In a robot's wrist a short shaft takes the drive from a bevel gear at one end to a spur gear train at the other. Each wrist uses two, so 800 a year.

Along the shaft, from the bevel gears' crossing point:
- Bevel gear: 15 mm bore, key 5 × 5 × 12 mm, from 19.75 to 32 mm, with a 1 mm shim behind it. It must not creep toward the crossing point. Keep clear of the first 15 mm.
- Two ball bearings, 15 × 35 × 11 mm, at 33 to 44 mm and 57 to 68 mm.
- From 68 to 72 mm the shaft may pass a lip of 29 mm bore. Screw heads stand up to 74.2 mm, no nearer the axis than 15 mm.
- Next gear in the train: module 2, 31 teeth, 20°, from 78 to 92 mm, 54 mm off. Its teeth are thinned by 0.05 mm.
- The cover is at 98 mm, and the room there is 64 mm across.

Peak torque is 23 N m, reversing, at about 3,000 rpm in grease. Slack here reaches the tool.

A spacing of 54 mm with a 31-tooth mate leaves 23 teeth. I cut them on the shaft itself, because a separate gear would add a key and its slack. The teeth are 14 mm wide and 50 mm over the tips, and end 6 mm short of the cover.

A collar, 21 mm across and 10 mm long, sets the gear 3.8 mm beyond the screw heads and passes the 29 mm lip. It is also the shoulder for the bearings.

The gear overhangs. At 23 N m its tooth load is about 1,060 N, 22.5 mm from the middle of the nearer bearing. That bends the 15 mm journal at about 72 MPa.

The bearing journal is ground to 15.01 mm for a light press. The bevel gear's seat is 14.96 mm, so the gear slides on, with a keyseat and a circlip groove ahead of it. Retaining compound takes up the 0.04 mm of play; the key carries the torque. The keyseat runs 0.7 mm into the groove, where the key stands 2 mm proud, so the circlip goes on with its gap over the key's end.

16MnCr5 is turned, milled, hobbed and case-hardened: hard teeth, and a tough core for the reversing load.

CAD program (FreeCAD, mm):

```python
"""Transfer shaft."""

import math
import FreeCAD as App
import Part
from FreeCAD import Vector

X, Z = Vector(1, 0, 0), Vector(0, 0, 1)
FIT = 0.04
TIGHT = 0.01
# DIN 6885
KEY_SHAFT, KEY_WIDTH, KEY_HEIGHT, KEY_SUNK, KEY_LENGTH = 15, 5, 5, 3, 12
MODULE, TEETH, GEAR_WIDTH = 2, 23, 14
BACKLASH = 0.05
MITRE_DISH, MITRE_BACK = 16, 33  # dish and back, which is the shoulder behind its shim: from the cone's apex
RING_AT, RING_BORE, RING_OUTSIDE, RING_THICK = 18.7, 14.3, 19, 1
CIRCLIP_PLAY = 0.1
GEAR_FLOOR = -68
TRANSFER_Y = -78
J6_MITRE_KEY = 25
TIP_RADIUS = MODULE * (TEETH / 2 + 1)


def toward(angle):
    """A unit vector square to z, from x toward y."""
    return Vector(math.cos(math.radians(angle)), math.sin(math.radians(angle)), 0)


def turn(corners):
    """Revolves an outline of (radius, height) about z."""
    points = [Vector(-r, 0, h) for r, h in corners]
    return Part.Face(Part.makePolygon(points + points[:1])).revolve(Vector(0, 0, 0), Z, 360)


def mitre_groove():
    start, length = RING_AT - CIRCLIP_PLAY, RING_THICK + CIRCLIP_PLAY
    outside = Part.makeCylinder(RING_OUTSIDE / 2, length, Vector(0, 0, start))
    return outside.cut(Part.makeCylinder(RING_BORE / 2, length, Vector(0, 0, start)))


def key_shape(middle):
    """A round-ended key on the +x side of its shaft, or its seat."""
    x, r = KEY_SHAFT / 2 - KEY_SUNK, KEY_WIDTH / 2
    low, high = middle - KEY_LENGTH / 2, middle + KEY_LENGTH / 2
    a, b = Vector(x, -r, low + r), Vector(x, -r, high - r)
    c, d = Vector(x, r, high - r), Vector(x, r, low + r)
    slot = Part.Wire([
        Part.LineSegment(a, b).toShape(),
        Part.Arc(b, Vector(x, 0, high), c).toShape(),
        Part.LineSegment(c, d).toShape(),
        Part.Arc(d, Vector(x, 0, low), a).toShape(),
    ])
    return Part.Face(slot).extrude(X * KEY_HEIGHT)


def half_tooth(module, teeth, radius, backlash):
    """Half the angle, in radians, that a 20 degree involute tooth spans at a radius."""
    pitch_r, pressure = module * teeth / 2, math.radians(20)
    roll = math.acos(min(pitch_r * math.cos(pressure) / radius, 1))
    return (math.pi * module / 2 - backlash) / (2 * pitch_r) + math.tan(pressure) - pressure - math.tan(roll) + roll


def tooth_gap():
    """The section of one gap, on +x."""
    m, z = MODULE, TEETH
    root, over = m * (z / 2 - 1.25), TIP_RADIUS + 0.2
    foot = m * z / 2 * math.cos(math.radians(20))

    def flank(radius, side):
        return toward(side * math.degrees(math.pi / z - half_tooth(m, z, radius, BACKLASH))) * radius

    def involute(start, end, side):
        curve = Part.BSplineCurve()
        curve.interpolate([flank(start + (end - start) * k / 4, side) for k in range(5)])
        return curve.toShape()

    def line(start, end):
        return Part.LineSegment(start, end).toShape()

    peak = X * (over + m)
    return Part.Face(Part.Wire([
        line(flank(root, -1), flank(root, 1)),
        line(flank(root, 1), flank(foot, 1)),
        involute(foot, over, 1),
        line(flank(over, 1), peak),
        line(peak, flank(over, -1)),
        involute(over, foot, -1),
        line(flank(foot, -1), flank(root, -1)),
    ]))


def tooth_gaps(start):
    """The gaps of a spur gear; a tooth stands on +x."""
    gap = tooth_gap().extrude(Z * GEAR_WIDTH)
    gap.translate(Vector(0, 0, start))
    return [gap.rotated(Vector(0, 0, 0), Z, (k + 0.5) * 360 / TEETH) for k in range(TEETH)]


JOURNAL = (KEY_SHAFT + TIGHT) / 2
MITRE_SEAT = (KEY_SHAFT - FIT) / 2
TRANSFER_SHAFT = [
    (0, MITRE_DISH), (6.5, MITRE_DISH), (MITRE_SEAT, MITRE_DISH + 0.6), (MITRE_SEAT, MITRE_BACK),
    (JOURNAL, MITRE_BACK), (JOURNAL, -GEAR_FLOOR), (10.5, -GEAR_FLOOR), (10.5, -TRANSFER_Y),
    (TIP_RADIUS, -TRANSFER_Y), (TIP_RADIUS, GEAR_WIDTH - TRANSFER_Y), (0, GEAR_WIDTH - TRANSFER_Y),
]

gear = turn(TRANSFER_SHAFT)
gear = gear.cut(mitre_groove())
gear = gear.cut(tooth_gaps(-TRANSFER_Y))
gear = gear.cut(key_shape(J6_MITRE_KEY))

result = gear.removeSplitter()
Part.show(result)
```
